This cover closes the dust bin of a robot vacuum cleaner and carries the handle by which the full bin, about 3.5 N, is lifted out.

Zero is the bin's rim under the body's centre, y rearward.
- The bin is ±54.8 wide, from y = -55 to 90, with 9 mm corners. Stops on it hold the cover's underside at 1.4, on a ring of 2 mm foam. The bin stands in a well of the robot, ±56.2 wide, from y = -58.5 to 95.5, which the cover must clear too.
- Hinge: 1.5 mm pins on an axis at y = 92.4, height 3.5, through lugs at x = ±42.3 to ±45.3.
- Catch: a springy barb, 16 wide, with its ledge at 3.0. It reaches forward to y = -56.3. The bin's sealed wall passes behind it, round a bay that is ±13 wide and reaches back to y = -49.5.
- Handle: a bow 88 wide and 3.4 thick on 1.5 mm pins at y = 18. Folded, its grip lies at y = -26 to -15, and a finger must get under it.
- The filter's top is at 1.1, at y = 45. The robot's lid leaves 6.8 at the handle's pins and 6.2 at the hinge, but 3.1 under two ribs at x = ±51.

Suction of 1.8 kPa pulls the cover down. Build rate: 100,000 a year.

Suction presses the cover on its foam with 1.8 kPa × 110 × 145 mm = 29 N, so in use it seals itself. The harder case is the lift: the handle pulls near the middle while hinge and catch hold the ends. A skirt, 7 deep and 1.5 thick, runs round just inside the foam and keeps the 1.5 mm plate flat. Under suction, the filter's top supports the plate after 0.3 mm.

In front, a bar 2.6 wide crosses an opening for the barb, which snaps over it. At the rear, two knuckles hold the hinge pins in pressed seats 6 deep. Two lugs on top carry the handle's pins in 1.65 eyes, and end 6.5 above the rim, just below the lid.

Folded flat, the handle leaves no room for a finger, so a dish 5 deep lies under and behind its grip.

The cover is moulded in ABS and gated on one side. Four slides core the eyes and the pin seats.

The model, in build123d:

```python
"""Bin cover. Heights are from the floor that the robot stands on, 68.5 below the bin's rim."""

import functools
import math
from build123d import *

DRAFT = 0.6
GAP = 0.3
BIN_HALF = 54.8
BIN_Y = (-55, 90)
BIN_WALL = 1.5
BIN_CORNER = 9
LATCH_HALF = 8
LATCH_BAY = (13, 5.5)
BIN_COVER_Z = 69.9
BAIL_Y = 18
BAIL_HALF = 44
BAIL_T = 3.4
BAIL_PIN = 1.5
BAIL_LUG = 3.6
BAIL_Z = BIN_COVER_Z + BIN_WALL + BAIL_T / 2 + 0.02
KNUCKLE_X, KNUCKLE_R, DISH, SKIRT_H = (32, 42), 2.1, (16, -21, 4, 5), 7  # the cover's hinge, finger dish and skirt
COVER_HINGE, COVER_PIN_X = (BIN_Y[1] + KNUCKLE_R + GAP, BIN_COVER_Z + KNUCKLE_R), KNUCKLE_X[1] - 6
BAIL_EYE, BAIL_SEAT = BAIL_PIN + 0.15, BAIL_PIN - 0.02


def step(start, length, angle):
    return (start[0] + length * math.cos(math.radians(angle)), start[1] + length * math.sin(math.radians(angle)))


SIDES = (1, -1)


def rect(x0, x1, y0, y1, r=0):
    with BuildSketch() as sketch, Locations(((x0 + x1) / 2, (y0 + y1) / 2)):
        RectangleRounded(abs(x1 - x0), abs(y1 - y0), r) if r else Rectangle(abs(x1 - x0), abs(y1 - y0))
    return sketch.face()


def disc(at, d):
    with BuildSketch() as sketch, Locations(tuple(at)):
        Circle(d / 2)
    return sketch.face()


def arcs(*runs):
    """A closed outline. A run of one point is a line to it; one of two is an arc through the first to the second."""
    with BuildSketch() as sketch:
        with BuildLine():
            for before, run in zip([runs[-1], *runs], runs):
                (Line if len(run) == 1 else ThreePointArc)(before[-1], *run)
        make_face()
    return sketch.face()


def merged(first, *others, less=(), within=None):
    """Outlines joined, with others taken away and the rest trimmed."""
    with BuildSketch() as sketch:
        add([first, *others])
        for face in less:
            add(face, mode=Mode.SUBTRACT)
        if within:
            add(within, mode=Mode.INTERSECT)
    return sketch.faces().sort_by(SortBy.AREA)[-1]


def pad(faces, z0, z1, draft=None, mode=Mode.ADD):
    """Extrudes outlines from z0 to z1. Walls over 3 high lean in by the draft."""
    angle, root = DRAFT * (abs(z1 - z0) > 3.01) if draft is None else draft, Plane((0, 0, z0), z_dir=(0, 0, z1 - z0))
    faces = [Pos(0, 0, z0) * face for face in (faces if isinstance(faces, list) else [faces])]
    if not angle:
        return extrude(faces, abs(z1 - z0), dir=root.z_dir, mode=mode)
    prisms = [Solid.extrude(face, (0, 0, z1 - z0)) for face in faces]
    return add([prism.draft(prism.faces() - prism.faces().filter_by(Plane.XY), root, angle) for prism in prisms], mode=mode)


def pocket(faces, z0, z1, draft=None):
    return pad(faces, z0, z1, draft, Mode.SUBTRACT)


def across(section, x0, x1, mode=Mode.ADD):
    """Extrudes a section (y, z) along x."""
    return extrude(Plane.YZ.offset(x0) * section, x1 - x0, dir=(1, 0, 0), mode=mode)


def left_and_right(faces):
    return [*faces, *(face.mirror(Plane.YZ) for face in faces)]


def bin_plan(inset=0):
    return rect(-BIN_HALF + inset, BIN_HALF - inset, BIN_Y[0] + inset, BIN_Y[1] - inset, BIN_CORNER - inset)


def bin_room(inset=0):
    """The outline of the sealed room, which passes behind the latch."""
    half, depth = LATCH_BAY
    return merged(bin_plan(inset), less=[rect(-half - inset, half + inset, BIN_Y[0] - 9, BIN_Y[0] + depth + inset, 1 + inset)])


@functools.cache
def bin_cover_blank():
    t, (front, rear), (dish_half, dish_front, dish_rear, dish_depth) = BIN_WALL, BIN_Y, DISH
    top, rim = BIN_COVER_Z + t, functools.partial(step, COVER_HINGE, KNUCKLE_R)
    dish = lambda grow: rect(-dish_half - grow, dish_half + grow, dish_front - grow, dish_rear + grow, 6 + grow)
    with BuildPart() as cover:
        # A bar in front takes the latch's barb
        pad(merged(bin_plan(), rect(-LATCH_BAY[0] - 2, LATCH_BAY[0] + 2, front - 2.9, front + 5, 2), less=[rect(-LATCH_HALF - 0.6, LATCH_HALF + 0.6, front - GAP, front + 4)]), BIN_COVER_Z, top)
        # The skirt keeps it flat on its gasket when the bin hangs by the handle
        pad(merged(bin_room(3.8), less=[bin_room(3.8 + t)]), BIN_COVER_Z, BIN_COVER_Z - SKIRT_H)
        # A finger goes under the handle here
        pad(dish(t), BIN_COVER_Z, top - dish_depth - t, 15)
        pocket(dish(0.4), top, top - dish_depth, 15)
        # Knuckles of the hinge, and lugs for the handle
        for side in SIDES:
            across(arcs([(rear - 7, BIN_COVER_Z)], [(rim(0)[0], BIN_COVER_Z)], [rim(0)], [rim(50), rim(105)], [(rear - 7, top)]), *sorted(side * x for x in KNUCKLE_X))
        pad(left_and_right([rect(BAIL_HALF + 0.2, BAIL_HALF + 0.2 + BAIL_LUG, BAIL_Y - 2.4, BAIL_Y + 2.4)]), top, BAIL_Z + 1.9)
    return cover.part


with BuildPart() as cover:
    add(bin_cover_blank())
    for side in SIDES:
        across(disc((BAIL_Y, BAIL_Z), BAIL_EYE), *sorted((side * BAIL_HALF, side * 60)), Mode.SUBTRACT)
        across(disc(COVER_HINGE, BAIL_SEAT), *sorted((side * COVER_PIN_X, side * 60)), Mode.SUBTRACT)

result = cover.part
```
